- Three alike pieces cover a deck of driven wheels, so that parcels slide over and hands stay out. Each covers six rows of wheels, 330 mm along the deck.
- Datum: the deck's middle line (x), the plate's middle (y, against the parcels' travel) and the wheel tops (height).
- Wheels: 40 mm across, 28 mm wide, on rollers 20 mm across. They stand on every second place of a 55 mm grid, with columns at x = −508 to −13 and 57 to 607 mm; the first stands at x = −508, y = −137.5 mm. Those on the left roll straight, those on the right at 45°.
- Supports: 7 mm below the wheel tops, at x = −535.5, 14.5, 29.5 and 634.5 mm, and a ledge from x = −655 to −580 mm. M4 threads lie at x = −595, 22 and 642 mm, four on each line, at y = ±55.5 and ±109.5 mm.
- A 50 mm roller turns toward the deck. Its axis is at x = 681.5 mm, 25 mm down. No finger may be drawn in.
- Load: 300 N from a leaning hand. 90 a year.

The plate is 4 mm steel, which puts its face 3 mm below the wheel tops: parcels ride on the wheels, and a tilted one slides on. It measures 1,308.5 × 328.5 mm, which leaves 1.5 mm between plates.

Each of the 63 wheels has a round 44 mm window. A round one suits straight and turned wheels alike, and leaves at least 5.5 mm round them. The right edge stops at x = 661.5 mm. Its upper corner is then 4.7 mm from the roller, too narrow for a finger.

The longest span is 605 mm. Across three windows 196 mm of metal is left, so 300 N gives 300 × 605 / 4 / 524 = 87 MPa. Left free, the plate would sag by about 5 mm, so a hard push ends on the wheels' rollers, 3 mm below it.

The plate is laser-cut. Twelve M4 screws are countersunk, so that nothing catches a carton. The edges that hands and cartons meet are broken by 0.3 mm before powder coating.

CAD program (build123d, mm):

```python
"""Entry plate. z = 0 is its upper face, 3 mm below the wheel tops."""

from build123d import *

CLEAR = {3: 3.4, 4: 4.5, 5: 5.5, 6: 6.6, 8: 9, 12: 13.5}  # ISO 273 clearance holes
SINK = 2.24  # ISO 10642 head, times the thread
PLATES = 6
PLATE_T = 4
PLATE_HALF = 647
WHEEL_PITCH, WHEEL_X, WHEEL_COLUMNS, WHEEL_ROWS = 55, 35, 10, 3  # columns on each side of the keel, rows in a plate
PLATE_PITCH = WHEEL_ROWS * WHEEL_PITCH
STEER = 45  # a steered wheel's axis is the grid's diagonal, so that all wheels of a diagonal sit on one roller
EXIT_ROWS, EXIT_COLUMNS = 6, 6  # on the aligning deck these run straight, as does the whole last row
ENTRY_KEEL_X, MERGE_COLUMNS = 22, 11  # the entry deck's right field steers left, and runs on to within 75 of the feed's last roller
STAGGER = {"aligning deck": 1, "entry deck": 2}  # the slow entry deck has a wheel on every second place, 78 apart, under plates twice as wide
NIP_X = 661.5  # its plates end within 5 of that roller, so that no finger is drawn in
PLATE_SCREW_X, PLATE_SCREW_Y = 595, 27
WINDOW_D = 44
DOWN = (Align.CENTER, Align.CENTER, Align.MAX)


def spaced(count, pitch, middle=0):
    return [middle + pitch * (k - (count - 1) / 2) for k in range(count)]


ROW_YS = spaced(PLATES * WHEEL_ROWS, WHEEL_PITCH)
KEEL_X = {"aligning deck": 0, "entry deck": ENTRY_KEEL_X}


def column_x(deck, side, column):
    """Columns count outward from the keel, on the left (side = -1) or right."""
    return KEEL_X[deck] + side * (WHEEL_X + WHEEL_PITCH * column)


def steering(deck, side, column, row):
    """Degrees by which that wheel is turned; a positive turn sends a carton to the right."""
    straight = side < 0 if deck == "entry deck" else row == 0 or row < EXIT_ROWS and column < EXIT_COLUMNS
    return 0 if straight else -side * STEER


def wheel_rollers(deck):
    """(steering, places, wheels) of each row or diagonal, the straight ones first. Its places on the grid are (x, row), from the keel outward; wheels are those that have one."""
    found, onward = [], {}
    for side in (-1, 1):
        for column in range(MERGE_COLUMNS if (deck, side) == ("entry deck", 1) else WHEEL_COLUMNS):
            for row in range(len(ROW_YS)):
                steer = steering(deck, side, column, row)
                places, wheels = onward.pop((side, column, row, steer), ([], []))
                if not places:
                    found.append((steer, places, wheels))
                places.append((column_x(deck, side, column), row))
                if (column + row + (side < 0)) % STAGGER[deck] == 0:
                    wheels.append(places[-1])
                onward[side, column + 1, row - bool(steer), steer] = places, wheels
    return sorted(found, key=lambda roller: abs(roller[0]))


EDGE_BAR_X = column_x("entry deck", 1, MERGE_COLUMNS - 1) + WHEEL_X  # toward the side feed a second keel bar takes the plates' screws
SCREW_XS = {"aligning deck": spaced(3, PLATE_SCREW_X), "entry deck": [-PLATE_SCREW_X, ENTRY_KEEL_X, EDGE_BAR_X]}


def plate_ys(deck):
    return spaced(PLATES // STAGGER[deck], PLATE_PITCH * STAGGER[deck])


def windows(deck):
    return sorted((x, ROW_YS[row] - plate_ys(deck)[0]) for *_, wheels in wheel_rollers(deck) for x, row in wheels if row < WHEEL_ROWS * STAGGER[deck])


def plate_screws(deck):
    return [(x, y + s * PLATE_SCREW_Y) for x in SCREW_XS[deck] for y in spaced(STAGGER[deck], PLATE_PITCH) for s in (-1, 1)]


deck = "entry deck"
right = NIP_X

with BuildPart() as plate:
    with Locations(((right - PLATE_HALF) / 2, 0)):
        Box(right + PLATE_HALF, PLATE_PITCH * STAGGER[deck] - 1.5, PLATE_T, align=DOWN)
    with Locations(*windows(deck)):
        Hole(WINDOW_D / 2)
    with Locations(*plate_screws(deck)):
        CounterSinkHole(CLEAR[4] / 2, SINK * 2, counter_sink_angle=90)

result = plate.part
```
